Last gear of a toy robot's foot drive, and half of the clutch that protects it when a child blocks the wheel. Datum: the face of the clutch hub, with distances along the axle away from the hub.
- Runs loose on a 2 mm steel axle. The hub is fixed on that axle.
- Hub face: six conical sockets on a 3.8 mm radius, 2.24 mm across, narrowing to 0.84 at 1 mm deep.
- A coil spring, 4.6 mm across, presses the gear to the hub with 7.6 N and gains 1.3 N per mm.
- Driver: 12 teeth, module 0.5, 20 degrees, shift +0.35, at 12.05 mm centres, 3:1. Its teeth end at 3.5 mm, where a larger wheel begins. That gear floats 0.15 mm each way. The hub floats with its axle, 0.2 mm toward the larger wheel and 0.15 away.
- Must carry 0.04 N m and let go below 0.08 N m.
- The case leaves 20 mm across.
- 120 rpm, both ways, greased; 120,000 a year.

The clutch decides this gear's shape. It must ride back out of the hub, yet never lose its driver or touch the wheel behind.

- Six cone-shaped posts, 0.85 mm high, sit in the hub's sockets. Their flanks lean 35 degrees from the axle. The spring presses a gear 2.5 mm wide with 7.6 N; this one is 0.3 mm thinner at the back, which leaves 7.6 - 1.3 x 0.3 = 7.2 N. With friction of 0.2, 7.2 N on a 3.8 mm radius starts to slip at 7.2 x 2.26 x 3.8 = 62 N mm. On the way out the spring gains 1.3 x 0.85 = 1.1 N, so the clutch lets go at 8.3 x 2.26 x 3.8 = 71 N mm. Both lie between 0.04 and 0.08 N m. Real friction has to be tested.
- The gear is 2.2 mm wide. Fully out, its back stands at 2.2 + 0.85 = 3.05 mm, and its full width still meets the driver. That is 0.45 short of the larger wheel. Wheel and hub may float 0.15 + 0.2 = 0.35 mm toward each other, which leaves 0.1 clear. A gear 2.5 mm wide would stand only 0.15 short, and could run into the wheel by 0.2 mm.
- 36 teeth give the 3:1. They are 18.75 mm across and clear the case.
- The bore is 2.16 mm, loose on the axle.

It is moulded in acetal, which slides on the steel axle and on the hub. Posts and teeth are all drawn along the axle, so the tool needs no slides. It is gated on the face, which takes a three-plate tool or a hot runner.

The part in FreeCAD (millimetres):

```python
"""Output gear. Its back is at GEAR_BACK; z runs toward the hub, whose face is at GEAR_FACE."""

import math
import FreeCAD as App
import Part
from FreeCAD import Vector

MODULE = 0.5
SHIFT = 0.35
TOOTH_THINNING = 0.03
LONG_TIP = 0.1
STAGES = [(10, 30), (10, 30), (10, 30), (12, 36)]  # from the motor to the wheel
SHAFT = 2
GEAR_FACE = 2.5
GEAR_BACK = 0.3  # keeps the gear off the larger wheel when the clutch is fully out
CLUTCH_R = 3.8
CLUTCH_POSTS = 6


def tan(degrees):
    return math.tan(math.radians(degrees))


def teeth(count, shift):
    """An involute gear's face, a tooth on +x."""
    pitch = MODULE * count / 2
    base = pitch * math.cos(math.radians(20))
    root = pitch - MODULE * (1.25 - shift)
    tip = pitch + MODULE * (1 + shift + LONG_TIP * (shift < 0))

    def involute(r):
        a = math.acos(min(base / r, 1))
        return math.tan(a) - a

    def half(r):
        return (MODULE * (math.pi / 2 + 2 * shift * tan(20)) - TOOTH_THINNING) / (2 * pitch) + involute(pitch) - involute(r)

    def at(r, k, way):
        a = 2 * math.pi * k / count + way * half(r)
        return Vector(r * math.cos(a), r * math.sin(a), 0)

    low, edges = max(base, root + 0.1), []
    middle = (low + tip) / 2
    for k in range(count):
        edges += [
            Part.LineSegment(at(root, k, -1), at(low, k, -1)).toShape(),
            Part.Arc(at(low, k, -1), at(middle, k, -1), at(tip, k, -1)).toShape(),
            Part.LineSegment(at(tip, k, -1), at(tip, k, 1)).toShape(),
            Part.Arc(at(tip, k, 1), at(middle, k, 1), at(low, k, 1)).toShape(),
            Part.LineSegment(at(low, k, 1), at(root, k, 1)).toShape(),
            Part.LineSegment(at(root, k, 1), at(root, (k + 1) % count, -1)).toShape(),
        ]
    return Part.Face(Part.Wire(edges))


face = teeth(STAGES[3][1], -SHIFT)
face.translate(Vector(0, 0, GEAR_BACK))
gear = face.extrude(Vector(0, 0, GEAR_FACE - GEAR_BACK))

# the clutch's posts, which ride out of the hub when the wheel is blocked
posts = []
for i in range(CLUTCH_POSTS):
    a = 2 * math.pi * i / CLUTCH_POSTS
    posts.append(Part.makeCone(1.1, 0.5, 0.85, Vector(CLUTCH_R * math.cos(a), CLUTCH_R * math.sin(a), GEAR_FACE)))
gear = gear.multiFuse(posts).removeSplitter()

gear = gear.cut(Part.makeCylinder(SHAFT / 2 + 0.08, GEAR_FACE - GEAR_BACK + 2, Vector(0, 0, GEAR_BACK - 1)))

result = gear
Part.show(result)
```
